A float slides on an upright post in a water tank and tells a sensor the level. When the owner tips the tank out, the float must not fall off. Please design the piece that keeps it on.

Take the post's tip as z=0. The SAN post is 9.5 across there and widens downward by 0.6° a side. Two kinds of float are used, both with a 14 mm bore and weighing 12 g at most; either must be free to rise until its top is level with the post's tip. The tank's lid comes down to z=3.5. The piece stays in water with a little detergent and is never removed. Two tanks a set make 120,000 a year.

Only 12 g has to be held, so the joint matters more than strength. I use a small ABS cap glued over the post's tip.

Its flange is 20 across, 3 wider per side than the float's bore, and 2 thick, which leaves 1.5 under the lid. A collar reaches 5 down the post for glue area. The collar is at most 12.8 outside, so the float's 14 mm bore passes over it with 0.6 a side and the float can still rise to the flange.

The bore opens downward at nearly the post's own taper, with about 0.05 a side for the glue. The cap therefore slides on freely and seats squarely on the tip. It moulds in a two-plate tool, parted at the flange, without slides.

CAD program (CadQuery, mm):

```python
"""Float cap. Bonded over the post's tip, so that the float stays in the tank when it is tipped out."""

import math
import cadquery as cq

DRAFT = 0.6  # degrees a side; the post's taper
THIN = 2.0
SEAT = 298
FLOAT_STOP = 372


def lean(height, draft=DRAFT):
    """What a drafted wall loses over that height."""
    return abs(height) * math.tan(math.radians(draft))


def turned(profile):
    """A solid of revolution from (radius, z) corners."""
    return cq.Workplane("XZ").polyline(profile).close().revolve(360, (0, 0), (0, 1))


TANK_WALL = 3
TANK_FLOOR = SEAT + TANK_WALL

bore = 5.55 - lean(FLOAT_STOP - TANK_FLOOR)

result = turned([(0, THIN), (9.95, THIN), (10, 0), (6.4, 0), (6.3, -5), (bore + 0.06, -5), (bore, 0), (0, 0)])
```
